A spraying drone's deck is two 3 mm aluminium plates whose inner faces lie 50 mm apart, and this part holds the root of one arm between them. The arm ends in a spigot 39.96 mm in diameter and 40 mm long, midway between the plates, with its shoulder against the part's outer face; 29 mm in from that face an M5 screw comes through each plate into the spigot to stop it turning. A rotor lifts with up to 215 N, 747 mm out from the outer face, and that moment has to reach both plates, which can be drilled to suit. It is used outdoors among pesticides, the arm must come out for repair, and 720 are needed a year.

The moment is 215 N x 0.747 m = 161 N m, which the plates take as 3.0 kN each, 53 mm apart between their middles.

I saw the block from an extruded 6061 bar, 56 x 50 mm, so its height comes with the bar, and cut it 40 mm long to support the whole spigot. Milling adds the 40 mm bore, with a 0.6 mm lead-in, and the holes. Anodising resists the spray.

The bore leaves only 5 mm above and below, so every fixing to the plates stands in the corners, 22 mm either side of the axis, where there is depth. Each face has two seats for 5 mm dowels, 7 mm deep, near the inner end, and two M5 threads, 12 mm deep, near the outer end. Dowels take the 3.0 kN, about 1.5 kN each, without relying on friction; the screws hold the plates on. A 5.5 mm hole straight through lets both locking screws reach the spigot.

The part in CadQuery (millimetres):

```python
"""Root block."""

from math import radians, tan
import cadquery as cq

CLEAR = {3: 3.4, 4: 4.5, 5: 5.5}  # clearance holes for metric screws
PITCH = {3: 0.5, 4: 0.7, 5: 0.8, 6: 1}
TUBE_D = 40
LEAD_IN = 0.6
PLATE_T, BLOCK_L, BLOCK_W, BLOCK_H = 3, 40, 56, 50
BLOCK_SCREWS, BLOCK_THREAD, CLOCK_X = ((-9, 22), (-9, -22)), 12, -29
BLOCK_DOWELS, DOWEL_D, DOWEL_L = ((-31, 22), (-31, -22)), 5, 10  # dowels in both plates locate each block and take its arm's moment
DOWEL_SEAT = DOWEL_D - 0.02
DOWEL_DEEP = DOWEL_L - PLATE_T


def blind_hole(d, depth):
    """The room of a tapped hole: the thread, then the tap drill with its point."""
    r, core, end = d / 2, (d - PITCH[d]) / 2, depth + 3 * PITCH[d]
    return (
        cq.Workplane("XZ")
        .polyline([(0, -1), (r, -1), (r, depth), (core, depth), (core, end), (0, end + core * tan(radians(20)))])
        .close()
        .revolve(360, (0, 0), (0, 1))
    )


block = (
    cq.Workplane("YZ")
    .rect(BLOCK_W, BLOCK_H)
    .extrude(-BLOCK_L)
    .edges("|X")
    .fillet(1)
    .faces(">X")
    .workplane(origin=(0, 0, 0))
    .hole(TUBE_D)
    .faces(">X")
    .edges(cq.selectors.RadiusNthSelector(-1))
    .chamfer(LEAD_IN)
    .faces(">Z")
    .workplane(origin=(CLOCK_X, 0, 0))
    .hole(CLEAR[5])
)

for x, y in BLOCK_SCREWS:
    screw = blind_hole(5, BLOCK_THREAD).translate((x, y, -BLOCK_H / 2))
    block = block.cut(screw).cut(screw.mirror("XY"))

# flat-bottomed holes, reamed for a press fit
dowel_seats = (
    cq.Workplane("XY", origin=(0, 0, -BLOCK_H / 2))
    .pushPoints(BLOCK_DOWELS)
    .circle(DOWEL_SEAT / 2)
    .extrude(DOWEL_DEEP)
)
block = block.cut(dowel_seats).cut(dowel_seats.mirror("XY"))

result = block
```
